- Shaft of a servo motor: 18 N m peak, 7,000 rpm at most, 370 N radially at z = −20, 120 N axially either way.
- Datum: the motor's mounting face, z = 0, rearward positive.
- Customer's end: 19 j6, z = −40 to 0; keyway 6 N9, 3.5 mm deep, 25 mm long; M6 thread in the end.
- Front bearing, 20 mm bore, z = 8 to 22: it locates the shaft and is held by a 1.2 mm circlip in front.
- Rotor core with end rings: 22 mm bore, gripping from z = 37.25 to 134.25, pressed on from the rear.
- Rear bearing, 15 mm bore, z = 165 to 176.
- Resolver rotor, 10 mm bore, z = 182 to 198.1, with a 3 x 3 x 10 key in line with the keyway and an M10 x 0.75 nut 5 mm high.
- 3,000 a year.

Every piece behind the front bearing goes on from the rear, so the diameters fall that way from one collar: 26, 22.08, 20, 15, 13 and 10 mm. The collar, z = 22 to 37.25, stops the front bearing on one side and the rotor on the other.

C45 is turned from bar, and its seats are ground between centres. It is strong enough: the keyway, taken as a 15.5 mm round, sees 18,000 / (π × 15.5³ / 16) = 25 MPa in torsion before notch effects. At the circlip groove, 19 mm across, 370 N at 28 mm bends it with 15 MPa.

- **Core seat:** knurled 0.08 mm over the bore, to carry the torque without a key.
- **Bearing journals:** 0.01 mm over nominal, for a light press fit.
- **Ahead of the front journal:** 19.96 mm, so the bearing passes freely until its seat.
- **Rear end:** runs to z = 205.1, 2 mm beyond the nut, with a thread relief and a centre hole.

The part in build123d (millimetres):

```python
"""Shaft."""

import math
from build123d import *

FRONT_L = 37
STACK_L = 95
MIDDLE_L = 29
STACK_AT = FRONT_L
MIDDLE_AT = STACK_AT + STACK_L
REAR_AT = MIDDLE_AT + MIDDLE_L
REGISTER_DEPTH = 2.5
PITCH = {2.5: 0.45, 3: 0.5, 4: 0.7, 5: 0.8, 6: 1}  # ISO 261 coarse threads
FRONT_BORE = 20
FRONT_W = 14
REAR_BORE = 15
REAR_W = 11
JOURNAL_OVER = 0.01  # k5
FRONT_BEARING_AT = 8
WAVE_HIGH = 2
CIRCLIP_GROOVE_D = 19
CIRCLIP_GROOVE_W = 1.3
REAR_WEB_Z, REAR_WEB_T = 17, 6
REAR_BEARING_AT = REAR_AT + REAR_WEB_Z - WAVE_HIGH - REAR_W
RESOLVER_L = 16.1
RESOLVER_BORE = 10
RESOLVER_SEAT_DEPTH = 2
PAD_Z = REAR_WEB_Z + REAR_WEB_T
RESOLVER_AT = REAR_AT + PAD_Z - RESOLVER_SEAT_DEPTH
KEY_W = 3
KEY_L = 10
KEY_SEAT_DEPTH = 1.8
KEY_AT = RESOLVER_AT + RESOLVER_L / 2
FRONT_REGISTER_DEPTH = 5  # it makes room for the front coil ends
CORE_AT, CORE_L = STACK_AT + FRONT_REGISTER_DEPTH, STACK_L - FRONT_REGISTER_DEPTH - REGISTER_DEPTH
ROTOR_L = 90
ROTOR_AT = CORE_AT + (CORE_L - ROTOR_L) / 2
CORE_SEAT_D = 22
CORE_GRIP = 0.08
END_RING_T = 5
END_RING_RECESS_DEPTH = 1.5
COLLAR_END_AT = ROTOR_AT - END_RING_T + END_RING_RECESS_DEPTH
END_D, END_L, END_CHAMFER = 19, 40, 0.8
KEYWAY_W = 6
KEYWAY_L = 25
KEYWAY_DEPTH = 3.5
KEYWAY_AT = -20
END_THREAD_D, END_TAP_DEPTH, END_DRILL_DEPTH, END_SINK_D = 6, 16, 21, 9
SEAL_LAND_D = FRONT_BORE - 0.04
COLLAR_D, REAR_SHOULDER_D, RESOLVER_SHOULDER_D = 26, 20, 13
SHAFT_END_AT, CENTRE_D = RESOLVER_AT + RESOLVER_L + 7, 4
DOWN = (Align.CENTER, Align.CENTER, Align.MAX)


def tan(degrees):
    return math.tan(math.radians(degrees))


def outline(corners, plane=Plane.XY):
    """A polygon; a third number at a corner is its radius."""
    with BuildSketch() as flat:
        Polygon(*[c[:2] for c in corners], align=None)
        for x, y, radius in (c for c in corners if len(c) > 2):
            fillet(flat.vertices().sort_by_distance((x, y, 0))[0], radius)
    face = flat.face()
    return plane * (face if face.normal_at().Z > 0 else -face)


def section(corners):
    """Half a section through the axis, as (radius, z)."""
    return outline(corners, Plane.XZ)


def tapped_hole(diameter, tap_depth, drill_depth):
    """A blind thread with the rest of its tap drill's hole, from z = 0 toward -z."""
    core = (diameter - PITCH[diameter]) / 2
    with BuildPart() as hole:
        revolve(section([(0, 0), (diameter / 2, 0), (diameter / 2, -tap_depth), (core, -tap_depth), (core, -drill_depth), (0, -drill_depth - core * tan(20))]), Axis.Z)
    return hole.part


SHAFT_CHAMFER = 0.3
CIRCLIP_GROOVE_AT = FRONT_BEARING_AT - CIRCLIP_GROOVE_W
CORE_SEAT_END_AT = ROTOR_AT + ROTOR_L + END_RING_T
THREAD_AT = RESOLVER_AT + RESOLVER_L - 0.1
RELIEF_W, RELIEF_D = 1.5, 8.8
SHAFT_FRONT_STEPS = [(END_D, -END_L, END_CHAMFER), (SEAL_LAND_D, 0, (SEAL_LAND_D - END_D) / 2), (FRONT_BORE + JOURNAL_OVER, FRONT_BEARING_AT - 0.5, 0), (COLLAR_D, FRONT_BEARING_AT + FRONT_W, SHAFT_CHAMFER)]
SHAFT_REAR_STEPS = [(RESOLVER_BORE, SHAFT_END_AT, END_CHAMFER), (RESOLVER_BORE - 0.01, THREAD_AT, 0), (RESOLVER_SHOULDER_D, RESOLVER_AT, SHAFT_CHAMFER),
                    (REAR_BORE + JOURNAL_OVER, REAR_BEARING_AT + REAR_W + 1, 0.6), (REAR_SHOULDER_D, REAR_BEARING_AT, SHAFT_CHAMFER),
                    (CORE_SEAT_D + CORE_GRIP, CORE_SEAT_END_AT, (CORE_SEAT_D + CORE_GRIP - REAR_SHOULDER_D) / 2), (COLLAR_D, COLLAR_END_AT, SHAFT_CHAMFER)]


def stepped(steps, way):
    """Contour of a stepped end as (radius, z); way is the direction in which it points."""
    contour = []
    for diameter, z, edge in steps:
        contour += [(contour[-1][0], z)] if contour and not math.isclose(contour[-1][0], diameter / 2 - edge) else []
        contour += [(diameter / 2 - edge, z), (diameter / 2, z - way * edge)] if edge else [(diameter / 2, z)]
    return contour


with BuildPart() as shaft:
    revolve(section([(0, -END_L), *stepped(SHAFT_FRONT_STEPS, -1), *stepped(SHAFT_REAR_STEPS, 1)[::-1], (0, SHAFT_END_AT)]), Axis.Z)
    with BuildSketch(Plane.XZ):  # circlip groove and thread relief
        with Locations((CIRCLIP_GROOVE_D / 2, CIRCLIP_GROOVE_AT)):
            Rectangle(2, CIRCLIP_GROOVE_W, align=Align.MIN)
        with Locations((RELIEF_D / 2, THREAD_AT - 0.5)):
            Rectangle(2, RELIEF_W, align=Align.MIN)
    revolve(axis=Axis.Z, mode=Mode.SUBTRACT)
    with Locations(Location((0, 0, -END_L), (180, 0, 0))):
        add(tapped_hole(END_THREAD_D, END_TAP_DEPTH, END_DRILL_DEPTH), mode=Mode.SUBTRACT)
        Cone(0, END_SINK_D / 2, END_SINK_D / 2 / tan(30), align=DOWN, mode=Mode.SUBTRACT)
    with Locations((0, 0, SHAFT_END_AT)):  # centre hole
        Cone(0, CENTRE_D / 2, CENTRE_D / 2 / tan(30), align=DOWN, mode=Mode.SUBTRACT)
    with BuildSketch(Plane.YZ.offset(END_D / 2 - KEYWAY_DEPTH)):  # it takes a key 6 x 6 x 25, which is not fitted
        with Locations((0, KEYWAY_AT)):
            SlotOverall(KEYWAY_L, KEYWAY_W, rotation=90)
    extrude(amount=KEYWAY_DEPTH + 1, mode=Mode.SUBTRACT)
    with BuildSketch(Plane.YZ.offset(RESOLVER_BORE / 2 - KEY_SEAT_DEPTH)):  # seat of the resolver's key
        with Locations((0, KEY_AT)):
            SlotOverall(KEY_L, KEY_W, rotation=90)
    extrude(amount=KEY_W, mode=Mode.SUBTRACT)

result = shaft.part
```
